- A fingertip pushes this part up from below, and it draws two spring hooks to the left to free a drive.
- Datum: axis of a 3 mm rod, and the front face of the rod's rear bearing tab.
- Hooks: 0.5 strips, 4 wide, right faces straight below the axis, tips 8.0 below it, centred 14.5 and 81.1 ahead. Draw them 3.2 left; they must also be free to move 4 left by themselves.
- Rests: two 0.5 thick ears, 35.0 and 60.1 ahead, with ledges 11.0 below the axis, from 5 to 20.7 left. Above the ledges the ears rise round the rod, 5 left to 4.5 right.
- Hooks and ears belong to one leaf spring, the retainer. Its leaf runs from 1.8 to 92.0 ahead, 8.7 right of the axis at the ledges' height; its two arms, which carry the hooks, move left with them.
- End stop: a tab 64.8 to 65.6 ahead, lower edge 8.95 below the axis, from 7 left to 4.3 right, its lower corners rounded to a radius of 2.
- A return spring presses down on it.
- Side wall 20 left, with the end of a 3.5 screw standing out of it to 17.25 left, 9.25 below and 24.0 ahead; tray's underside 16.5 below.
- Finger load up to 20 N, about 11 left. A hand carrying the tray must not work it.
- Yearly need: 200,000.

Pushing up at the left has to become a pull to the left below the rod, so a plate hung from the rod by an ear at each end does it in one piece. It is 0.8 stainless 304 from a progressive die.

The plate rests on the ledges, 5.5 mm above the tray's underside, out of a carrying hand's way. It is 90.2 long and reaches 15 left of the rod. At 19 degrees it meets the stop tab; the windows' lower edges have then moved 3.6 mm, which after 0.2 of play draws the hooks 3.4.

The windows are 5.7 by 7.5, so the hooks can spring back alone when a drive snaps in. Room for the two inner ears leaves only 8.8 mm of plate in the middle. A rim turned up to 4 mm along the finger's edge stiffens it there. The rod holes are 3.14 for free swing.

CAD program (FreeCAD, mm):

```python
"""Paddle. It lies deep in the channel, clear of a hand that carries the tray.

x points right, y to the rear and z up. The brief's datum lies at x = -30, z = 16.5 (the rod's axis)
and y = 145 (the front face of the rear bearing tab).
"""

import math

import FreeCAD as App
import Part
from FreeCAD import Vector

END = 149.5
PIN_Y = (END - 90.6, END - 14)
T = 0.8
REAR = 144.2
RET_T = 0.5
RET_Y = (53, REAR - 1)
ARM_L = 28
EAR_X = (-35, -25.5)
EAR_R = 2
ROOT_Y = PIN_Y[0] + ARM_L, PIN_Y[1] - ARM_L
EARS_Y = ROOT_Y[0] - EAR_R - RET_T, ROOT_Y[1] + EAR_R + RET_T
PULL_Y = (PIN_Y[0] + 5, PIN_Y[1] - 5)
PULL_W = 4
PULL_X = -30
ROD_X, ROD_Z, ROD_D = -30, 16.5, 3
PADDLE_X = (-45, -26.8)
PADDLE_Z = 5.5
PADDLE_RIM = 4


def about(middle, size):
    return middle - size / 2, middle + size / 2


def window(x0, x1, y0, y1, r):
    """A cutter through the sheet between its limits, with corners of radius r."""
    box = Part.makeBox(x1 - x0, y1 - y0, T, Vector(x0, y0, PADDLE_Z))
    return box.makeFillet(r, [e for e in box.Edges if e.BoundBox.ZLength > T / 2])


def bent_sheet(origin, out, flat, height, width):
    """A sheet that runs flat up to origin, then bends up towards out; width is its extrusion."""

    def at(u, z):
        return origin + out * u + Vector(0, 0, z)

    s = math.sqrt(0.5)
    section = [
        Part.LineSegment(at(-flat, 0), at(0, 0)),
        Part.Arc(at(0, 0), at(2 * T * s, 2 * T * (1 - s)), at(2 * T, 2 * T)),
        Part.LineSegment(at(2 * T, 2 * T), at(2 * T, height)),
        Part.LineSegment(at(2 * T, height), at(T, height)),
        Part.LineSegment(at(T, height), at(T, 2 * T)),
        Part.Arc(at(T, 2 * T), at(T * s, T * (2 - s)), at(0, T)),
        Part.LineSegment(at(0, T), at(-flat, T)),
        Part.LineSegment(at(-flat, T), at(-flat, 0)),
    ]
    return Part.Face(Part.Wire([g.toShape() for g in section])).extrude(width)


(x0, x1), (y0, y1) = PADDLE_X, RET_Y
z0, z1 = PADDLE_Z, ROD_Z + 3.5

# The sheet with its rim; bends have an inside radius of T
paddle = bent_sheet(
    Vector(x0 + 2 * T, y0, z0),
    Vector(-1, 0, 0),
    x1 - x0 - 2 * T,
    PADDLE_RIM,
    Vector(0, y1 - y0, 0),
)

# The upright ends that hold the rod
for y, way in ((y0, -1), (y1, 1)):
    upright = bent_sheet(
        Vector(EAR_X[0], y, z0),
        Vector(0, way, 0),
        1,
        z1 - z0,
        Vector(x1 - EAR_X[0], 0, 0),
    )
    corners = [
        e for e in upright.Edges if e.BoundBox.ZMin > z1 - 0.01 and e.BoundBox.XLength < 0.01
    ]
    paddle = paddle.fuse(upright.makeFillet(3, corners))
paddle = paddle.removeSplitter()

# Room for the retainer's arms and ears, and windows in which its hooks are free while a drive snaps in
paddle = paddle.cut(window(x1 - 1, 0, y0 + 0.2, y1 - 0.2, 0.4))
paddle = paddle.cut(window(EAR_X[0] - 1.2, 0, EARS_Y[0] - 1, EARS_Y[1] + 1, 1))
for y, way in zip(PULL_Y, (1, -1)):
    paddle = paddle.cut(window(PULL_X - 5.5, PULL_X + 0.2, *about(y + way * 0.7, PULL_W + 3.5), 0.4))

rod = Part.makeCylinder(ROD_D / 2 + 0.07, END, Vector(ROD_X, 0, ROD_Z), Vector(0, 1, 0))
result = paddle.cut(rod).removeSplitter()
Part.show(result)
```
